This is the right pectoral fin of a swimming toy shark. It also closes the flank and holds a propeller motor from above. Coordinates in mm: x aft of the snout, y to starboard, z up.

- Flank opening: x 79.5 to 130.7, from z -10 down to the fin's underside.
- Two posts inside, at x 97 and 117, y 15.4, top z -14.5, take 2 mm tapping screws.
- Motor pod: 11.2 mm across, axis along x at y 33, z -26.5. A lug on top, 1.6 wide and 1.2 high, runs from x 101.7 to 112.3 and must stop it turning.
- A guard clamps the pod from below. Its rim lies on a plane through y 30, z -15.5 that falls 5° outward. Its 2 mm screws come up at x 111.5, y 24.1 and 41.9, from seats at z -18.5.
- Two 1 mm wires pass inboard at x 89.
- The flooded toy is lifted by this fin: 5 N at y 60.
- Reach: y 90 at most. Pool water; 100,000 a year.

The guard's sloping plane gives me the parting line. I make the fin's underside flat on that plane and arch the blade above it, so a two-plate mould is enough. It is injection moulded ABS.

The blade reaches y 80.8 and is up to 5.8 mm thick. Solid, it would sink and cool slowly, so it is hollowed from below to a skin of about 1.6 mm and floods freely.

A root block fills the flank opening. If the hollow ended with the blade's, the block's rear end would be solid from x 125 to 130.4, about 5 mm thick or three times the skin, and would sink and hold up the cooling. So the hollow runs on, with its roof level at z -11.6, to x 128.8 between y 20.4 and 25 and to x 81.4 between y 20.4 and 28, which leaves walls of about 1.6 mm. Two ears, 2.5 mm thick, reach inboard to the posts. The 5 N lift acts about 30 mm outside the flank and the screws sit about 15 mm inside it, so the ears share roughly 10 N.

Under the blade, a round bed fits the pod, and a pocket 1.8 mm wide takes its lug against the motor's reaction. Two 4 mm bosses with 1.6 mm pilot holes take the guard's screws, so fin, motor and guard can be built as one unit before they go on the toy. A notch 4.5 mm wide in the root passes the wires.

The fin also closes the guard. The guard's rim, x 84 to 120.4 and y 21 to 45, lies under the hollow. Left open, that would be a way about 4 mm high over the rim to the propeller, while the guard's own slits are 1.9 mm wide, and hair could get in. So a wall 1 mm thick follows the guard's rim all round, from the skin down to the sloping plane. Three slits 1.5 mm wide go through it: one for each wire, and one outboard that lets the blade's air out toward the root. They are open at the bottom, so the fin slips down over the wires and the mould stays simple.

The part in CadQuery (millimetres):

```python
"""Starboard fin."""

import math
import cadquery as cq

WALL, THIN = 1.6, 1.2
DRAFT, CORE_DRAFT = 1.0, 0.6
LEAD_IN = 0.3
FIT = 0.1
SIDES = (1, -1)
SEAM = -10
HEAD = (
    (0, 3, -9, -12, 2.4, 2.2, 0),
    (0.4, 8, -7.5, -12.7, 2.6, 2.1, 0),
    (1.5, 13, -5.9, -13.5, 2.8, 2.0, 0),
    (4, 18.5, -4.1, -15, 2.9, 2.0, 0),
    (8, 22.5, -2.2, -17, 3.0, 2.0, 0),
    (14, 24.8, 0.2, -19.8, 3.0, 2.0, 0),
    (24, 25.6, 4, -24, 2.9, 2.0, 0),
    (36, 26, 8.5, -28.5, 2.8, 2.15, 0),
    (50, 27, 13.7, -30.8, 2.6, 2.45, 0),
    (70, 29.2, 20.3, -30.8, 2.4, 2.6, 0.1),
    (92, 30.4, 25.3, -30.8, 2.2, 2.7, 0.4),
    (115, 29, 26.6, -30.5, 2.1, 2.9, 0.7),
    (135, 26.2, 26.4, -29, 2.05, 3.0, 0.8),
    (158, 22.8, 25.6, -26.2, 2.05, 2.8, 0.8),
)
PECTORAL = (
    (21, 80.4, 127.4, 4.4), (30, 80.8, 127.2, 5.2), (38, 83.3, 125.8, 5.6), (47, 87.3, 122.6, 5.4), (55, 92, 122, 4.9), (63, 98.8, 124.5, 4.1),
    (71, 107.8, 129, 3.1), (76, 116, 132, 2.4), (79, 122.5, 133, 1.9), (80.4, 127, 132, 1.4), (80.8, 129, 131, 1.0),
)
PECTORAL_ROOM = ((20.3, 83, 125, 3.0), (30, 83, 124.5, 3.6), (38, 85.6, 123, 4.0), (47, 89.7, 119.8, 3.8), (55, 94.5, 119.2, 3.3),
                 (63, 101.6, 121, 2.5), (70, 110, 124, 1.5), (73.5, 118, 124, 0.6))
FIN_Y, FIN_Z, FIN_DROOP = 30, -15.5, 5  # a line of the pectoral fin's flat underside, and its slope
ROOT_X, ROOT_Y, ROOT_SUNK = (79.8, 130.4), 18.8, 0.3  # the block that closes the flank at the fin's root, and rests on the belly at both ends
ROOT_ROOM = ((81.4, 90, 28), (115, 128.8, 25))  # the hollow runs on into the block's ends: front, rear, outer edge
LEAD_X, LEAD_WAY = 89, (4.5, 3)  # notch for the motor's leads
DRIVE_Y, DRIVE_Z, MOTOR_X = 33, -26.5, 117
GUARD_SCREW_X = 111.5
GUARD_SCREW_Y = 8.9
GUARD_SEAT = -18.5
RIM = ((84, 1.5), (84.5, 4), (86, 6.3), (90, 8.5), (96, 10.1), (104, 11.4), (111, 12), (120.4, 12))  # the guard's rim: x, half width
RIM_WALL = (0.3, 1.3)  # how far inside the rim's outline the two faces of the wall on it lie
RIM_SLITS, RIM_SLIT_W = ((87.5, 26), (90.5, 26), (99, 43)), 1.5  # one for each wire, and one for the blade's air
PILOT_D = 1.6
CLEAR_D = 2.3
BOSS_D = 4.0
EAR_D = 6
EAR_T = 1.5
MEDIUM = 6
TIP_ROOM = 0.7
FIN_SCREWS_X, FIN_SCREW_Y, FIN_SEAT, FIN_EAR_T = (97, 117), 15.4, -14.5, 2.5
MOTOR_L = 20
POD_D = 11.2
LUG_Z = (-15.3, -4.7)
LUG_W = 1.6


def tan(degrees):
    return math.tan(math.radians(degrees))


def running(steps):
    """The way covered before each step, and after the last."""
    run = [0]
    for step in steps:
        run.append(run[-1] + step)
    return run


def passed(run, s):
    """How many of the marks in run lie at or before s."""
    return sum(mark <= s for mark in run)


def even(rows, count):
    """Rows at even steps, on smooth curves that pass through the given ones and never overshoot them."""
    steps = [math.hypot(b[0] - a[0], max(abs(v - u) for u, v in zip(a[1:4], b[1:4]))) for a, b in zip(rows, rows[1:])]
    rates = [[(v - u) / h for u, v in zip(a, b)] for a, b, h in zip(rows, rows[1:], steps)]
    slopes = [rates[0], *([2 * p * q / (p + q) if p * q > 0 else 0 for p, q in zip(a, b)] for a, b in zip(rates, rates[1:])), rates[-1]]
    run, out = running(steps), []
    for i in range(count):
        s = run[-1] * i / (count - 1)
        k = min(passed(run, s), len(steps)) - 1
        h, t = steps[k], (s - run[k]) / steps[k]
        out.append(tuple((1 + 2 * t) * (1 - t) ** 2 * a + t * (1 - t) ** 2 * h * p + t * t * (3 - 2 * t) * b + t * t * (t - 1) * h * q
                         for a, b, p, q in zip(rows[k], rows[k + 1], slopes[k], slopes[k + 1])))
    return tuple(out)


def row_at(rows, x):
    """The sizes of a lofted body at x."""
    fine = even(rows, 400)
    k = min(max(sum(row[0] < x for row in fine), 1), len(fine) - 1)
    a, b = fine[k - 1], fine[k]
    t = min(max((x - a[0]) / (b[0] - a[0]), 0), 1)
    return tuple(u + t * (v - u) for u, v in zip(a, b))


def arch(centre, across, up, power, skew, steps):
    """Half an outline, from centre + across over centre + up to centre - across. Power 2 is an ellipse; it leans in for draft."""
    centre, across, up = cq.Vector(centre), cq.Vector(across), cq.Vector(up)
    half, high = across.Length, up.Length
    lean = min(tan(2 * DRAFT) * high, half / 2)
    fine = []
    for k in range(401):
        c, rise = math.cos(k * math.pi / 400), math.sin(k * math.pi / 400) ** (2 / power) if 0 < k < 400 else 0
        side = math.copysign(abs(c) ** (2 / power), c)
        fine.append(complex((half - lean * rise) * side, high * rise * (1 + skew * side)))
    run = running(abs(b - a) for a, b in zip(fine, fine[1:]))
    points = []
    for k in range(steps + 1):
        i = min(passed(run, run[-1] * k / steps), 400) - 1
        way = (fine[i + 1] - fine[i]) / abs(fine[i + 1] - fine[i])
        p = fine[i] + way * (run[-1] * k / steps - run[i])
        points.append(centre + across * (p.real / half) + up * (p.imag / high))
    ends = [(up * way - across * (lean / half)).normalized() * (run[-1] / steps) for way in (1, -1)]
    return cq.Edge.makeSpline(points, tangents=ends, parameters=list(range(steps + 1)), scale=False)


def closed(edge):
    """The outline of an arch and its chord."""
    return cq.Wire.assembleEdges([edge, cq.Edge.makeLine(edge.endPoint(), edge.startPoint())])


# falls toward starboard
FIN_PLANE = cq.Plane((0, FIN_Y, FIN_Z), (1, 0, 0), (0, tan(FIN_DROOP), 1))


def under_fin(y):
    return FIN_Z - (y - FIN_Y) * tan(FIN_DROOP)


def side_fin(rows, sunk):
    """A starboard fin, arched over a sloping plane and reaching a little below it."""
    return cq.Workplane(obj=cq.Solid.makeLoft([
        closed(arch(((front + rear) / 2, y, under_fin(y) - sunk), ((front - rear) / 2, 0, 0),
                    (0, 0, thick + sunk), 2.7, skew=0.18, steps=24))
        for y, front, rear, thick in even(rows, 20)]))


def upright(x, y, z0, z1):
    """The level workplane at z0 that faces z1."""
    return cq.Workplane(cq.Plane((x, y, z0), (1, 0, 0), (0, 0, z1 - z0)))


def taper(x, y, z0, z1, d):
    """An upright boss, d across at z0, that widens by its draft toward z1."""
    return cq.Workplane(obj=cq.Solid.makeCone(d / 2, d / 2 + (z1 - z0) * tan(CORE_DRAFT), z1 - z0, cq.Vector(x, y, z0), cq.Vector(0, 0, 1)))


def bore(x, y, mouth, floor, d, draft):
    """An upright hole from its mouth to its floor, d across at half its depth, with a lead-in."""
    lean = abs(floor - mouth) / 2 * tan(draft)
    return (
        cq.Workplane("XZ", origin=(x, y, 0))
        .polyline([(0, mouth), (d / 2 + LEAD_IN, mouth), (d / 2 + lean, mouth + math.copysign(LEAD_IN, floor - mouth)),
                   (d / 2 - lean, floor), (0, floor)])
        .close()
        .revolve(360, (0, 0, 0), (0, 1, 0))
    )


def pad(x, y, length, width, radius, z0, z1, draft=DRAFT):
    """A rounded rectangle about (x, y) at z0, drawn to z1; it narrows by its draft on the way."""
    if draft < 0:
        grown = abs(z1 - z0) * tan(-draft)
        length, width, radius, z0, z1, draft = length + 2 * grown, width + 2 * grown, radius and radius + grown, z1, z0, -draft
    section = cq.Sketch().rect(length, width)
    if radius:
        section = section.vertices().fillet(radius).reset()
    return upright(x, y, z0, z1).placeSketch(section).extrude(abs(z1 - z0), taper=draft)


def pilot(x, y, mouth, way, screw, grip=EAR_T):
    """The blind hole for a tapping screw that comes through grip, into a boss that goes on upward (1) or downward (-1)."""
    return bore(x, y, mouth, mouth + way * (screw - grip + TIP_ROOM), PILOT_D, CORE_DRAFT)


def pod_bed(radius):
    """The seat of the starboard motor pod."""
    return cq.Workplane("YZ", origin=(MOTOR_X - MOTOR_L, DRIVE_Y, DRIVE_Z)).circle(radius).extrude(MOTOR_L)


GUARD_SCREWS = tuple((GUARD_SCREW_X, DRIVE_Y + side * GUARD_SCREW_Y) for side in SIDES)


def rim_prism(inset, z0, z1):
    """An upright prism that lies inset from the guard's rim at z0; it narrows by its draft toward z1."""
    return (
        upright(0, DRIVE_Y, z0, z1)
        .polyline([(x, -half) for x, half in RIM] + [(x, half) for x, half in RIM[::-1]])
        .close()
        .offset2D(-inset, "intersection")
        .extrude(abs(z1 - z0), taper=CORE_DRAFT)
    )


def rim_wall():
    """The wall that keeps hair from passing over the guard's rim."""
    wall = rim_prism(RIM_WALL[0], SEAM, SEAM - 8).cut(rim_prism(RIM_WALL[1], SEAM - 9, SEAM + 1))
    for x, y in RIM_SLITS:
        wall = wall.cut(pad(x, y, RIM_SLIT_W, 6, 0, SEAM - 7, SEAM + 1, CORE_DRAFT))
    return wall


def fin_room():
    """The hollow under blade and root block, in which the wall on the guard's rim is left standing."""
    room = side_fin(PECTORAL_ROOM, 0.6)
    for front, rear, outer in ROOT_ROOM:
        inner = ROOT_Y + WALL
        room = room.union(pad((front + rear) / 2, (inner + outer) / 2, rear - front, outer - inner, 0.5, SEAM - 7, SEAM - WALL, CORE_DRAFT))
    return room.cut(rim_wall())


def make_starboard_fin():
    flank = [(x, row_at(HEAD, x)[1] - ROOT_SUNK) for x in (ROOT_X[0], sum(ROOT_X) / 2, ROOT_X[1])]
    lug_x, lug_l, bed = MOTOR_X + sum(LUG_Z) / 2, LUG_Z[1] - LUG_Z[0], DRIVE_Z + POD_D / 2 - 0.6
    piece = (
        cq.Workplane("XY", origin=(0, 0, SEAM - 7))
        .moveTo(*flank[0])
        .lineTo(ROOT_X[0], ROOT_Y)
        .lineTo(ROOT_X[1], ROOT_Y)
        .lineTo(*flank[2])
        .threePointArc(flank[1], flank[0])
        .close()
        .extrude(7, taper=DRAFT)
        .union(side_fin(PECTORAL, 0.3))
        .intersect(cq.Workplane(FIN_PLANE).box(300, 200, 50, centered=(True, True, False)))
        .cut(fin_room())
        .cut(pad(LEAD_X, ROOT_Y + 1, LEAD_WAY[0], 5, 0, FIN_SEAT - 1, FIN_SEAT - 0.4 + LEAD_WAY[1]))
    )
    for x in FIN_SCREWS_X:
        reach = ROOT_Y - FIN_SCREW_Y + 0.5
        piece = piece.union(
            cq.Workplane("XY", origin=(x, FIN_SCREW_Y, FIN_SEAT))
            .moveTo(-EAR_D / 2, reach)
            .lineTo(-EAR_D / 2, 0)
            .threePointArc((0, -EAR_D / 2), (EAR_D / 2, 0))
            .lineTo(EAR_D / 2, reach)
            .close()
            .moveTo(0, 0)
            .circle(CLEAR_D / 2)
            .extrude(FIN_EAR_T)
        )
    for x, y in GUARD_SCREWS:
        piece = piece.union(taper(x, y, GUARD_SEAT, under_fin(y) + row_at(PECTORAL, y)[3] - WALL + 0.2, BOSS_D))
        piece = piece.cut(pilot(x, y, GUARD_SEAT, 1, MEDIUM))
    return (
        piece
        .union(pad(lug_x, DRIVE_Y, lug_l + 2 * THIN, LUG_W + 2 * THIN, 0.5, bed, SEAM - WALL + 0.1, -CORE_DRAFT))
        .cut(pad(lug_x, DRIVE_Y, lug_l + 2 * FIT + 0.1, LUG_W + 2 * FIT, 0, bed, FIN_Z + 2.5, CORE_DRAFT))
        .cut(pod_bed(POD_D / 2))
    )


result = make_starboard_fin()
```
